- Inside each upright fin of a twin-boom aircraft, it receives the end of the tailplane that joins the fins.
- Datum: axis of the tailplane's spar in the fin's middle plane; distances aft, in mm.
- Spar: 16 mm tube, right across the fin. Locating pin: 6 mm tube, 65 aft, ending 8 past the middle plane. Both slide in sideways.
- Fin posts: one ends 15 ahead of the datum, the next begins 161.5 aft. The fin's inside width falls from about 28 at the spar to 19 at the rear post.
- One 2.5 mm lead climbs through the fin about 111 aft. On the left a second one comes up there and ends at a 14 × 8 connector, which enters from the side, 97 aft.
- Load per fin: 75 N up or down, and 5 N m of twist about the spar.
- 120 a year.

The twist sets the layout. Over 65 mm, 5 N m puts about 80 N on the pin, which is little. What matters is that both bores stay in line and that the load reaches the fin's shells and posts over a wide glued area.

So I make one piece that fills the bay between the posts, 24 mm high, with sides that follow the fin's inner shape less 0.15 mm for glue. That tapering form suits sintered PA12 at 120 a year.

Most of it is open. Two solid webs remain across the fin: 21 mm wide round a 16.3 mm bore, and 11 mm wide round a 6.3 mm one. Walls of about 2 mm join them. The open rear bay leaves room for the connector, and a 54 × 12 mm slot through floor and roof lets the leads through.

CAD program (CadQuery, mm):

```python
"""Stabiliser socket. Bonded between the fin's posts and shells; it takes the stabiliser's spar and pin, and lets the leads pass.
x points ahead and z up; y = 0 is the fin's middle plane, and the spar's axis lies at x = -1077, z = 85."""

import math
import cadquery as cq

TAIL_X = -1315
SKIN = 0.9
GLUE, SEAM = 0.15, 0.09  # a bond line; how far each of two bonded halves stands off their parting
BOOM_Z = 245
BOOM_R = 37
FIN_TOP = 443
FIN_NOSE, FIN_SWEEP, FIN_BLEND = -942, 25, 26  # where the leading edge would cross z = 0; its sweep; the blend into the boom
FIN_ROOT_HALF, FIN_TOP_HALF, FIN_TAIL = 16, 10, TAIL_X + 2.5
FIN_POST_X = -1060
STAB_X = -1022
STAB_Z = 330
STAB_SPAR_X = -55
STAB_SPAR_D = 16
STAB_PIN_X = -120
STAB_PIN_D = 6
STAB_LEAD_X = -152
FLAP_CHORD = 60
NOSE_R = 8.5
HINGE_SPAR_X = 11
HINGE_SPAR_T = 3


def between(a, b, share):
    return a + (b - a) * share


RUDDER_X = FIN_TAIL + FLAP_CHORD


def half_foil(d, length, crest, at_hinge):
    """Height of one side of an aerofoil, d behind its nose: a NACA nose to the crest at 30 %, a cubic to the hinge line, then a straight wedge."""
    front, hinge, slope = 0.3 * length, length - FLAP_CHORD, (1.5 * SEAM - at_hinge) / FLAP_CHORD
    if d <= front:
        s = d / length
        return crest * (0.2969 * s ** 0.5 - 0.126 * s - 0.3516 * s ** 2 + 0.2843 * s ** 3 - 0.1015 * s ** 4) / 0.10003
    if d >= hinge:
        return at_hinge + slope * (d - hinge)
    t = (d - front) / (hinge - front)
    return between(crest, at_hinge, t * t * (3 - 2 * t)) + slope * (hinge - front) * t * t * (t - 1)


def fin_face(side):
    def at(u, z):
        length = FIN_NOSE - z * math.tan(math.radians(FIN_SWEEP)) - FIN_TAIL - SKIN
        blend = FIN_BLEND * math.exp((BOOM_R - z) / 17)
        half = half_foil(length * u * u, length, between(FIN_ROOT_HALF, FIN_TOP_HALF, z / FIN_TOP) - SKIN, NOSE_R - SKIN)
        return cq.Vector(FIN_TAIL + length * (1 - u * u) + blend * (1 - u * u) ** 4, side * (half + SEAM * u ** 4), z)
    return at


def surface(face, u, v, hand):
    """A point of a surface, its outward normal, and its way onward for each millimetre of v."""
    back = max(u - 1e-4, 0)
    along = face(back + 2e-4 if u else 1e-7, v) - face(back, v)
    onward = (face(u, v + 0.005) - face(u, v - 0.005)) * 100
    return face(u, v), along.normalized().cross(onward).normalized() * hand, onward


def ring(face, v, wall, hand, count=16):
    """Points round section v, wall outside the surface."""
    points = []
    for k in range(count + 1):
        p, normal, onward = surface(face, k / count, v, hand)
        p = p + normal * wall
        points.append(p + onward * (v - p.z))
    return points


def curve(points):
    """A spline through a ring, which leaves the parting squarely."""
    first = (points[1] - points[0]) * 2 - (points[2] - points[0]) * 0.5
    last = (points[-1] - points[-2]) * 2 - (points[-1] - points[-3]) * 0.5
    return cq.Edge.makeSpline(
        points, tangents=[cq.Vector(0, first.y, 0), last], parameters=list(range(len(points))), scale=False
    )


def foil_wire(v, wall):
    upper, lower = (ring(fin_face(side), v, wall, side) for side in (1, -1))
    nose = cq.Vector(upper[0].x, 0, v)
    upper, lower = [nose, *upper[1:]], [nose, *lower[1:]]
    return cq.Wire.assembleEdges([curve(upper), cq.Edge.makeLine(upper[-1], lower[-1]), curve(lower)])


def foil_body(stations, wall):
    """The whole fin between these two stations, wall outside the inside of its skins."""
    return cq.Workplane(obj=cq.Solid.makeLoft([foil_wire(v, wall) for v in stations], True))


STAB_LEVEL = STAB_Z - BOOM_Z
RUDDER_POST_X = RUDDER_X + HINGE_SPAR_X + HINGE_SPAR_T / 2
FIN_BAY = (RUDDER_POST_X + HINGE_SPAR_T / 2 + 0.15, FIN_POST_X - 2.15)  # between the two posts
BAY_LENGTH, BAY_MIDDLE = FIN_BAY[1] - FIN_BAY[0], sum(FIN_BAY) / 2

bay = cq.Workplane(origin=(BAY_MIDDLE, 0, 100)).box(BAY_LENGTH, 60, 200)
socket = foil_body([STAB_LEVEL - 12, STAB_LEVEL + 12], -GLUE).intersect(bay)

# windows, with a web left round each bore
windows = (
    cq.Workplane("XZ", origin=(BAY_MIDDLE, 0, STAB_LEVEL))
    .rect(BAY_LENGTH - 4, 20.4)
    .extrude(30, both=True)
    .edges("|Y")
    .fillet(2)
)
for x, d in ((STAB_SPAR_X, STAB_SPAR_D), (STAB_PIN_X, STAB_PIN_D)):
    centre = (STAB_X + x, 0, STAB_LEVEL)
    windows = windows.cut(cq.Workplane(origin=centre).box(d + 5, 80, 30))
    socket = socket.cut(cq.Workplane("XZ", origin=centre).circle(d / 2 + 0.15).extrude(30, both=True))
socket = socket.cut(windows)

# passage for the leads
leads = cq.Workplane(origin=(STAB_X + STAB_LEAD_X - 14, 0, 0)).slot2D(54, 12).extrude(200)
socket = socket.cut(leads)

result = socket
```
